Grippers bolt to this plate at the lower end of a floating robot unit. From the gripper's face upward: the gripper follows ISO 9409-1-63-4-M6, with a 40 mm spigot, four M6 screws on 63 mm at 45° and 6 mm pins at x = ±31.5. The floating steel body begins at 13 mm, with a 36 mm neck, M5 threads on a 20 mm square, and 4.02 mm dowel holes 6.5 mm deep at y = ±13. Between them the fixed cover has its underside at 11 mm and a 42 mm rounded-square opening with a 2 mm bevel, in which the plate must move 3 mm each way in X and Y, and turn up to 12° each way at the centre. An 8.5 mm hose bore on the axis must never be covered, and a 4 mm key must pass along the M6 positions to screws above. The load is 60 N sideways, 160 mm below the face. The need is 600 a year, within 100 mm across including travel.

The plate carries threads that users tighten often, yet its weight comes off the payload; 7075-T6, hard anodised, suits both. It is turned to an 80 mm disc 10.5 mm thick, which leaves 0.5 mm to the cover, with a 36 mm collar up to 13 mm. A 2 mm fillet joins the two and fits under the cover's bevel.

The gripper recess is turned to 40.04 mm, 6 mm deep; the hard coat takes 0.025 mm off the bore and leaves 40.015 mm, within H7. Its floor takes the M5 heads in 9 mm counterbores, with up to 3.3 mm of metal under them. At 10.4 N m on the joint the most loaded screw sees about 200 N. The holes leave 1.1 mm to the collar's edge, so two dowels locate the plate. They are pressed in here and slip into the body. Their holes in the plate and the gripper's pin holes are plugged during anodising, as the coat would make them 0.025 mm too tight.

The M6 threads stop at 9 mm, because in a through thread a screw that enters more than 11 mm strikes the cover and blocks the float. Only their 5 mm core holes run right through, so the key, 4.6 mm across its corners, can pass. Gripper screws may therefore enter 9 mm at most; a longer one jams at the thread's end and leaves the gripper unclamped. A 15 mm rounded-square window clears the hose bore at every offset. All holes and the window are milled in one set-up.

The model, in OpenSCAD:

```openscad
// Tool flange.

$fn = 96;

OUTER_D = 80;
TOOL_H = 10.5;
BREAK = 0.3;
EDGE = 0.5;
BEVEL = 1;
DRILL_POINT = 140;
CLEAR_D = 5.5;
ISO_PCD = 63;
ISO_SCREW = 6;
ISO_THREAD_DEPTH = 9;  // stops a long gripper screw short of the cover
ISO_CORE_D = 5;  // runs right through, for the 4 mm key
ISO_PIN_D = 6;  // H7
ISO_PIN_DEPTH = 7;
ISO_CENTRING_D = 40;
RECESS_OVER = 0.04;
RECESS_DEPTH = 6;
PIN_D = 4;
PRESS = 0.005;  // a dowel that is open at one end holds in a hole so much under size
NECK_D = 36;
WINDOW = 15;
WINDOW_R = 4;
COLLAR_H = 2.5;
COLLAR_R = 2;
TOOL_SCREW_PITCH = 20;
TOOL_BORE_D = 9;
TOOL_BORE_DEPTH = 3.7;
TOOL_PIN_R = 13;
RECESS_D = ISO_CENTRING_D + RECESS_OVER;
Z_BODY = TOOL_H + COLLAR_H;
ISO_ANGLES = [45, 135, 225, 315];
eps = 0.01;

module on_circle(pcd, angles) {
    for (a = angles)
        rotate(a) translate([pcd / 2, 0, 0]) children();
}

// Height of a cone of that diameter and included angle.
function cone_h(d, angle) = angle < 180 ? d / 2 / tan(angle / 2) : 0;

// A hole up into a face, with a chamfered mouth; steps are [diameter, depth], and point 180 is a flat floor.
module drill(steps, mouth = 0, point = DRILL_POINT) {
    r = steps[0][0] / 2;
    last = steps[len(steps) - 1];
    rotate_extrude()
        polygon([
            [0, -eps],
            [r + mouth, -eps],
            if (mouth > 0) [r + mouth, 0],
            for (i = [0 : len(steps) - 1])
                each [
                    [steps[i][0] / 2, i == 0 ? mouth : steps[i - 1][1]],
                    [steps[i][0] / 2, steps[i][1]]
                ],
            [0, last[1] + cone_h(last[0], point)]
        ]);
}

module body() {
    rotate_extrude()
        polygon([
            [0, 0],
            [OUTER_D / 2 - BEVEL, 0],
            [OUTER_D / 2, BEVEL],
            [OUTER_D / 2, TOOL_H - EDGE],
            [OUTER_D / 2 - EDGE, TOOL_H],
            for (a = [270 : -5 : 180])
                [NECK_D / 2 + COLLAR_R + COLLAR_R * cos(a), TOOL_H + COLLAR_R + COLLAR_R * sin(a)],
            [NECK_D / 2, Z_BODY - BREAK],
            [NECK_D / 2 - BREAK, Z_BODY],
            [0, Z_BODY]
        ]);
}

difference() {
    body();

    // The gripper's face
    drill([[RECESS_D, RECESS_DEPTH]], mouth = BEVEL, point = 180);
    on_circle(ISO_PCD, ISO_ANGLES)
        drill([[ISO_SCREW, ISO_THREAD_DEPTH], [ISO_CORE_D, TOOL_H + eps]], mouth = BREAK);
    on_circle(ISO_PCD, [0, 180])
        drill([[ISO_PIN_D, ISO_PIN_DEPTH]], mouth = BREAK);

    // Screws and dowels to the compensation body
    translate([0, 0, RECESS_DEPTH]) {
        on_circle(TOOL_SCREW_PITCH * sqrt(2), ISO_ANGLES)
            drill([[TOOL_BORE_D, TOOL_BORE_DEPTH], [CLEAR_D, Z_BODY]]);
        on_circle(2 * TOOL_PIN_R, [90, 270])
            drill([[PIN_D - PRESS, Z_BODY]], mouth = BREAK);
    }

    // The window keeps the centre bore clear over the whole travel
    translate([0, 0, -eps])
        linear_extrude(Z_BODY + 2 * eps)
            offset(r = WINDOW_R)
                square(WINDOW - 2 * WINDOW_R, center = true);
}
```
